- A baby turns this disc with a fingertip through two windows in a toy's chest. It clicks over 84°.
- Datum: the dial's axis and the inside of the chest wall, which is 2 mm thick; depths run inward.
- Wall: a post 7 long, 5 mm across at the wall and 4.85 at its tip, on a seat 9 across and 0.3 high. The fan windows, above and below the axis, run from radius 5 to 20.6, and let a bar 2.4 wide swing 84°. Their ends stop the dial.
- Retaining plate: 9.6 deep. A ring on it, radius 19.1 to 20.4, stands 2.3 deep to back the rim.
- Click spring: a nose of 0.8 radius, straight above the axis at radius 10, stands 1.5 deep when free; 3.4 N/mm.
- Finger push: 110 N.
- 100,000 a year.

The disc is 43.2 mm across, 1 mm more in radius than the windows, so it always fills them. It is 1.6 mm thick: on the 0.3 mm seat that leaves 0.4 mm to the ring, which then takes a hard push at the rim.

Two fins, 2.4 mm thick and 5 high, stand 2.7 mm out of the chest. Their tops are rounded 0.9 mm for fingers, and they meet the windows' ends as stops.

A hub runs back to 0.4 mm before the retaining plate, so the dial can't leave its post. Its bore tapers with the post and keeps 0.3 mm of play along it.

On the back, nine radial ridges 0.25 mm high lie 12° apart. The nose rests between them, which gives seven clicks. With the dial flat it would be bent 0.4 mm. But it presses at radius 10, outside the seat's 4.5, so it tips the dial 0.9° within its play, until the lower rim lies on the ring: 0.4 / (20.4 + 4.5) = 0.016. The disc gives way by 5.5 × 0.016 = 0.09 mm under the nose, which stays bent 0.31 mm and presses with 1.1 N. Each ridge still lifts it 0.25 mm, so the dial clicks.

ABS is moulded in one shot: face and fins in one half of the mould, hub and ridges in the other.

The model, in CadQuery:

```python
"""Dial. Its face is z = 0, 0.3 mm inside the chest wall; z points out of the chest and, at mid-swing, x points up. A fin stands out through each fan window."""

import math
import cadquery as cq

FRONT = -1
BACK = 1
WALL = 2.0
THIN_WALL = 1.6
DRAFT = 1.0
RIB_DRAFT = 0.6
THIN_CORNER = 0.8
GAP = 0.4
TORSO_DEPTH = {FRONT: 28, BACK: 26}
CHEST_Y = -TORSO_DEPTH[FRONT]
DIAL_R = 21.6
DIAL_POST_D = 5
DIAL_RING_H = 0.3
FAN_R, FAN_HUB_R, DIAL_SWING, FIN_T, FIN_H, FIN_ROOT = 20.6, 5, 84, 2.4, 5, 0.4
DIAL_CLICKS = 7
DIAL_CLICK_R = 10
DIAL_RIDGE_R = 0.8
DIAL_RIDGE_H = 0.25
DIAL_RIDGE_L = 3.6
CARRIER_Y = -16.4


def tan(angle):
    return math.tan(math.radians(angle))


DIAL_Y = CHEST_Y + WALL + DIAL_RING_H


def post(z, d, length, angle=RIB_DRAFT):
    """A round post, d across at height z, that widens upwards."""
    cone = cq.Solid.makeCone(d / 2, d / 2 + length * tan(angle), length, cq.Vector(0, 0, z))
    return cq.Workplane(obj=cone)


fin = (
    cq.Workplane("XY")
    .center((FAN_R + FAN_HUB_R) / 2, 0)
    .rect(FAN_R - FAN_HUB_R - 1, FIN_T)
    .extrude(FIN_H, taper=DRAFT)
    .faces(">Z")
    .edges()
    .fillet(0.9)
)
disc = cq.Workplane("XY").circle(DIAL_R).extrude(-THIN_WALL)
dial = (
    disc.union(fin)
    .union(fin.mirror("YZ"))
    .edges("%LINE")
    .filter(lambda e: abs(e.Center().z) < 0.01)
    .fillet(FIN_ROOT)
)

# hub and click ridges
hub_root = cq.selectors.BoxSelector(
    (-DIAL_POST_D, -DIAL_POST_D, -THIN_WALL - 0.1),
    (DIAL_POST_D, DIAL_POST_D, -THIN_WALL + 0.1),
    boundingbox=True,
)
dial = (
    dial.union(post(DIAL_Y - CARRIER_Y + GAP, DIAL_POST_D + 2.8, CARRIER_Y - DIAL_Y - GAP - 1))
    .edges(hub_root)
    .fillet(THIN_CORNER)
)
ridge = (
    cq.Workplane("YZ", origin=(DIAL_CLICK_R + GAP - DIAL_RIDGE_L / 2, 0, DIAL_RIDGE_R - DIAL_RIDGE_H - THIN_WALL))
    .circle(DIAL_RIDGE_R)
    .extrude(DIAL_RIDGE_L)
)
for k in range(DIAL_CLICKS + 2):
    angle = DIAL_SWING * ((k - 0.5) / DIAL_CLICKS - 0.5)
    dial = dial.union(ridge.rotate((0, 0, 0), (0, 0, 1), angle))
dial = dial.cut(post(DIAL_Y - CARRIER_Y, DIAL_POST_D + 0.1, CARRIER_Y - DIAL_Y + 1))

result = dial
```
